Four small thrusters on the satellite's base are fed with hydrazine from one central manifold. Each needs its own line.

Measure from the manifold's axis and from the base's inner face. The manifold's socket faces outward: its mouth is at radius 20 mm, 40 mm above the base. The thruster's socket faces up at radius 300 mm, with its mouth 10 mm above the base. The thruster goes in last, from below, over the line's end. Both sockets are titanium, 6.5 mm in bore and 8 mm deep, and the joints must be tight for good.

The pressure is 20 bar, and a thruster of 1 N draws about 0.5 g/s. The line will be wrapped with heater tape from one joint to the other, so it needs gentle curves and some straight length beside each socket. The tape holds the line at 10 C while the aluminium base may be at -20 C. We fit four lines a year.

Titanium sockets and joints that must never leak call for a welded titanium tube. Grade 2, 6.35 mm outside with a 0.9 mm wall, slides into the 6.5 mm sockets.

Pressure hardly loads it: 2 MPa x 4.55 / (2 x 0.9) is 5 MPa. The 4.55 mm bore carries 0.5 g/s at about 30 mm/s, so the flow loss is small too.

One tube with five right-angle bends joins the two sockets, with no fitting between to leak. Their 15 mm radius is 2.4 diameters, and the last one leaves 22.5 mm of straight tube at the thruster. Of that, 7.5 mm enter the socket and 15 remain for the weld and the tape. Each end stops 0.5 mm short of its socket's floor, which gives room for a tube cut slightly long. 
Four of the bends make a loop, as a plain L is too stiff for the cold. From 20 C at welding, the base shrinks by 280 x 23.6e-6 x 40 = 0.26 mm between the sockets, and the tube by only 280 x 8.6e-6 x 10 = 0.02 mm. The 30 mm leg at the thruster must bend by the other 0.24 mm. With its upper end free to turn, that is 3 x 105000 x 3.175 x 0.24 / 30² = 267 MPa at the thruster's weld; the long run holds that end, which makes it about 295 MPa. Grade 2 yields at 275 MPa. So the long run has an upright loop halfway along, 60 mm high and 60 mm wide. With the loop's feet free to turn, the same 0.24 mm gives 105000 x 3.175 x 0.24 x 60 / (2 x 60³ / 3 + 60 x 60²) = 13 MPa at its top; the round corners and the hold of the two sockets make it about 16 MPa. The loop's top is 100 mm above the base, well below the tank, and the heater tape has 94 mm more tube to cover.

CAD program (FreeCAD, mm):

```python
"""Feed pipe."""

import math
import FreeCAD as App
import Part
from FreeCAD import Vector

PIPE_Z, PIPE_D, PIPE_BEND, THRUSTER_R = 40, 6.35, 15, 300
FEED_LOOP_X, FEED_LOOP_Z = (130, 190), PIPE_Z + 60  # a feed line's loop takes the shrinkage of the cold base
PIPE_SOCKET = 8
PIPE_WALL = 0.9
MANIFOLD_D = 40
PIPE_IN, PIPE_END = PIPE_SOCKET - 0.5, 2.5  # how far a pipe enters its socket, and where it ends in a thruster or a service valve
FEED_PIPE = (
    Vector(MANIFOLD_D / 2 - PIPE_IN, 0, PIPE_Z),
    Vector(FEED_LOOP_X[0], 0, PIPE_Z),
    Vector(FEED_LOOP_X[0], 0, FEED_LOOP_Z),
    Vector(FEED_LOOP_X[1], 0, FEED_LOOP_Z),
    Vector(FEED_LOOP_X[1], 0, PIPE_Z),
    Vector(THRUSTER_R, 0, PIPE_Z),
    Vector(THRUSTER_R, 0, PIPE_END),
)


def swept_tube(points, d, wall):
    edges = []
    start = points[0]
    for before, corner, after in zip(points, points[1:], points[2:]):
        # every bend is a right angle
        back = (before - corner).normalize() * PIPE_BEND
        ahead = (after - corner).normalize() * PIPE_BEND
        middle = corner + (back + ahead) * (1 - math.sqrt(0.5))
        edges.append(Part.LineSegment(start, corner + back).toShape())
        edges.append(Part.Arc(corner + back, middle, corner + ahead).toShape())
        start = corner + ahead
    edges.append(Part.LineSegment(start, points[-1]).toShape())
    path = Part.Wire(edges)

    direction = points[1] - points[0]
    outer = Part.Wire(Part.makeCircle(d / 2, points[0], direction))
    inner = Part.Wire(Part.makeCircle(d / 2 - wall, points[0], direction))
    return path.makePipeShell([outer], True, False).cut(path.makePipeShell([inner], True, False))


result = swept_tube(FEED_PIPE, PIPE_D, PIPE_WALL)
Part.show(result)
```
